Water flows up into a filter basket through a slot in its floor. When the pump stops, or the basket is lifted out, the dirt must not fall back. This part is the one-way closure on the slot.

Sizes are in mm from the middle of its screw line, on the flat seat:
- Three ST2.9 screws, at the middle and 60 either side, with 10 mm washers.
- Slot: 156 wide, from 10 to 28 behind the line, with a flat rim 2.2 wide round it.
- The basket's rear wall is 34.5 behind the line.
- It opens upward at 3 litres a second, and shuts by itself.
- Leaves and sand pass through; chlorinated water.
- 20,000 a year.

A hinged plate would have a joint for sand to jam, so the flap is one flat sheet that bends. Silicone stays flexible in chlorinated water, and 1 mm sheet is cut on a steel-rule die, with no mould.

The water passes the slot at 0.003 / (0.156 × 0.018) = 1.1 m/s and pushes with about 1.6 N. That folds a 1 mm sheet well clear of the slot. When the flow stops, the sheet's own stiffness and the dirt on top lay it down again.

It is 164 mm wide and laps the slot by 4 mm at each end and 3 mm at the rear, so it covers the whole rim. It ends 31 mm behind the screws, 3.5 mm short of the wall. The corners are rounded to 3 mm. Three 3.3 mm holes take the screws, whose washers spread the clamping.

CAD program (build123d, mm):

```python
"""Inlet flap. The middle of its screw line is at (0, -96, 0), on the seat; y runs toward the basket's rear wall and z up."""

from build123d import *

ST29 = dict(pilot=2.3, boss=6.2, clear=3.3)
UP = (0, 0, 1)
CUT = Mode.SUBTRACT


def outline(points):
    """A face through corners (u, v), or (u, v, radius) where the corner is round."""
    with BuildSketch() as face:
        with BuildLine():
            Polyline([p[:2] for p in points], close=True)
        make_face()
        for u, v, radius in (p for p in points if len(p) == 3):
            fillet(face.vertices().sort_by_distance((u, v, 0))[0], radius)
    flat = face.sketch.face()
    return flat if flat.normal_at().Z > 0 else -flat


def both_sides(points):
    """The corners of a symmetric outline from those of its right half."""
    return [*points, *((-p[0], *p[1:]) for p in reversed(points) if p[0])]


INLET_X = 78
INLET_Y = (-86, -68)
FLAP_SCREWS = [(x, -96) for x in (-60, 0, 60)]
FLAP = 1


def inlet_flap_outline():
    with BuildSketch() as flap:
        add(outline(both_sides([(INLET_X + 4, FLAP_SCREWS[0][1] - 6, 3), (INLET_X + 4, INLET_Y[1] + 3, 3)])))
        with Locations(*FLAP_SCREWS):
            Circle(ST29["clear"] / 2, mode=CUT)
    return flap.sketch.face()


face = inlet_flap_outline()
thickness = FLAP

with BuildPart() as piece:
    extrude(face, thickness, dir=UP)

result = piece.part
```
